- Holds together the three-part plastic case of a circuit breaker, for good. The breaker is never opened again.
- Four per breaker, 4,000,000 a year.
- Datum: the middle of the case's 18 mm width. The outer parts offer flat seats at 7.8 mm to each side, so 15.6 mm of plastic is clamped.
- The hole through the stack is 2.06 mm across at the seats and up to 2.2 mm inside.
- Each seat lies at the bottom of a round pocket 3.9 mm across and 1.0 to 1.2 mm deep. Nothing may stand out of it, because breakers sit side by side.
- Load: arc gas pushes the sides apart during a 4.5 kA fault. Its pressure is still to be measured. For sizing, take 1 bar over 48 cm², which is 120 N on each.
- Both ends can be reached when the case is shut. The plastic round the hole must not crack.
- Air: -25 to 60 °C.

The joint must be permanent, cheap at four million a year and gentle on plastic. That suits a semi-tubular rivet, cold headed in C10C steel and nickel plated.

- **Shank:** 2 mm, which enters the 2.06 mm hole freely.
- **Tail:** a 1.2 mm hollow leaves a wall of 0.4 mm, which rolls outwards under light force. A solid tail would have to be upset, and the shank would swell against the plastic.
- **Head and rolled rim:** both are 3.2 mm across and 0.6 mm high. They stay at least 0.4 mm below the case's sides, and the 3.9 mm pocket leaves 0.35 mm all round.
- **Strength:** the weakest section is the tube, 2.0 mm². 120 N gives 120 / 2.0 = 60 MPa there. Under the head the plastic sees 120 / 4.7 = 26 MPa.

The shape shown is the rivet as set, with its tail already rolled over.

The part in build123d (millimetres):

```python
"""Rivet."""

from build123d import *

RIVET_D = 2
RIVET_SEAT = 7.8


def outline(*points):
    """A face from corners (x, y) or (x, y, radius)."""
    area = sum(a[0] * b[1] - a[1] * b[0] for a, b in zip(points, points[1:] + points[:1]))
    face = Face(Wire.make_polygon([p[:2] for p in (points if area > 0 else points[::-1])]))
    for p in (p for p in points if len(p) > 2):
        face = face.fillet_2d(p[2], [face.vertices().sort_by_distance((*p[:2], 0))[0]])
    return face


def rivet_profile(tail):
    """Half section of the semi-tubular rivet, with the corners of its tail."""
    r = RIVET_D / 2
    return [(0, -RIVET_SEAT - 0.6), (1.6, -RIVET_SEAT - 0.6, 0.35), (1.6, -RIVET_SEAT), (r, -RIVET_SEAT), *tail,
            (0.6, RIVET_SEAT - 0.6), (0, RIVET_SEAT - 0.8)]


profile = rivet_profile([(RIVET_D / 2, RIVET_SEAT), (1.6, RIVET_SEAT), (1.6, RIVET_SEAT + 0.6, 0.45), (0.6, RIVET_SEAT + 0.6, 0.45)])

with BuildPart() as piece:
    with BuildSketch(Plane.XZ):
        add(outline(*profile))
    revolve(axis=Axis.Z)

result = piece.part
```
